- Clamps a plastic wheel rim to its driving flange and covers the shaft's end.
- Datum: the rim web's outer face; the web is 3 mm thick.
- Behind the web, the flange has four M3 threads on a 32 mm circle, 5 mm deep.
- Through the web stands a boss, 15.9 mm across, 5 mm proud of the datum.
- The tyre's side is 12 mm out from the datum; nothing on the wheel's face should stand beyond it.
- The clamp has to pass 7 N m of drive torque to the rim, both ways.
- Kerbs and walls scrape along the wheel. It comes off whenever a tyre is changed.
- Six wheels on each rover, 120 pieces a year.

Screw heads straight on plastic would sink in and lose their grip, so a stiff disc spreads the force. It is turned from 6061-T6, 42 mm across and 8 thick. That keeps it 4 mm inside the tyre's side, where walls rarely reach it, and its outer edge has a 1 mm chamfer.

With a friction of 0.2 at 16 mm radius, 7 N m needs 2.2 kN of clamping, or 550 N from each M3 screw.

A pocket at the back, 16.2 mm across and 5.5 deep, clears the boss by 0.5 mm. The cap therefore presses on the rim and not on the boss. The heads lie 1 mm deep in counterbores of 6.5 × 4 mm, safe from scraping. Under them 4 mm of metal remains, so M3 x 12 screws use the full 5 mm of thread.

The part in build123d (millimetres):

```python
"""Hub cap."""

import math
from build123d import *

CLEAR = {3: 3.4, 4: 4.5, 5: 5.5, 6: 6.6}
TAIL_Y = 302
CAP_D, CAP_T, CAP_SCREW_R, CAP_SEAT = 42, 8, 16, 4
HUB_BOSS_D = 16


def sin(angle):
    return math.sin(math.radians(angle))


def cos(angle):
    return math.cos(math.radians(angle))


def polar(radius, angle):
    return Vector(radius * cos(angle), radius * sin(angle))


def ring_of(radius, count=4, start=45):
    return [tuple(polar(radius, start + 360 * k / count))[:2] for k in range(count)]


def at(point, way=(0, 0, 1), across=None):
    """A place whose z axis points along way."""
    return Location(Plane(origin=point, x_dir=across, z_dir=way))


def holes(points, diameter, way=(0, 0, 1), depth=TAIL_Y):
    with Locations(*[at(p, way) for p in points]):
        Hole(diameter / 2, depth)


UP = (Align.CENTER, Align.CENTER, Align.MIN)
CAP_POCKET, CAP_CHAMFER, CAP_BORE_D = (HUB_BOSS_D + 0.2, 5.5), 1, 6.5

with BuildPart() as part:
    Cylinder(CAP_D / 2, CAP_T, align=UP)
    chamfer(part.edges().sort_by(Axis.Z)[-1], CAP_CHAMFER)
    holes([(0, 0)], CAP_POCKET[0], depth=CAP_POCKET[1])
    with Locations([(x, y, CAP_T) for x, y in ring_of(CAP_SCREW_R)]):
        CounterBoreHole(CLEAR[3] / 2, CAP_BORE_D / 2, CAP_T - CAP_SEAT)

result = part.part
```
